The control board of a small drone lies open on the belly, with live solder joints and sockets up to 3 mm high. This part shields it from fingers, twigs and stones. The board is 34 mm square. Four M2 screws on a 25.5 mm square stand up through it, each with a nut whose top face, 3.8 mm above the board, is the seat; a second nut, 4 mm across flats, goes on top. The landing skid begins 6 mm above the seat. Propeller tips sweep 3 to 5 mm above the seat and come within 26.2 mm of the board's centre on its diagonals. The drone is built 500 times a year, and the board needs moving air.

A flat plate is enough, because the nuts already hold it 0.8 mm clear of the tallest socket and its open sides let air through. It matches the board's 34 mm square and is 1.4 mm thick, so 4.6 mm remain to the skid.

Square corners would reach 24 mm from the centre and leave the propeller tips only 2.2 mm in plan. Cutting 4.6 mm off each corner brings that to 5.4 mm and still leaves 1.6 mm of plastic outside each 2.3 mm screw hole.

PETG insulates, which matters over live joints. The plate prints flat, with its outer face on the textured bed and no support.

The part in build123d (millimetres):

```python
"""Board cover."""

from build123d import *

PRINT_CLEAR = 2.3
STACK = 25.5  # standard square of whoop-size control boards
COVER, COVER_T, COVER_CORNER, COVER_CORNER_R = 34, 1.4, 4.6, 3
ROTORS = {"front right": (1, 1, 38, 1), "front left": (-1, 1, 156, -1), "rear left": (-1, -1, 16, 1), "rear right": (1, -1, 174, -1)}


def square(side):
    return [(side / 2 * x, side / 2 * y) for x, y, *_ in ROTORS.values()]


with BuildPart() as cover:
    with BuildSketch() as plan:
        Rectangle(COVER, COVER)
        chamfer(plan.vertices(), COVER_CORNER)
        fillet(plan.vertices(), COVER_CORNER_R)
    extrude(amount=COVER_T)
    with Locations(*square(STACK)):
        Hole(PRINT_CLEAR / 2)

result = cover.part
```
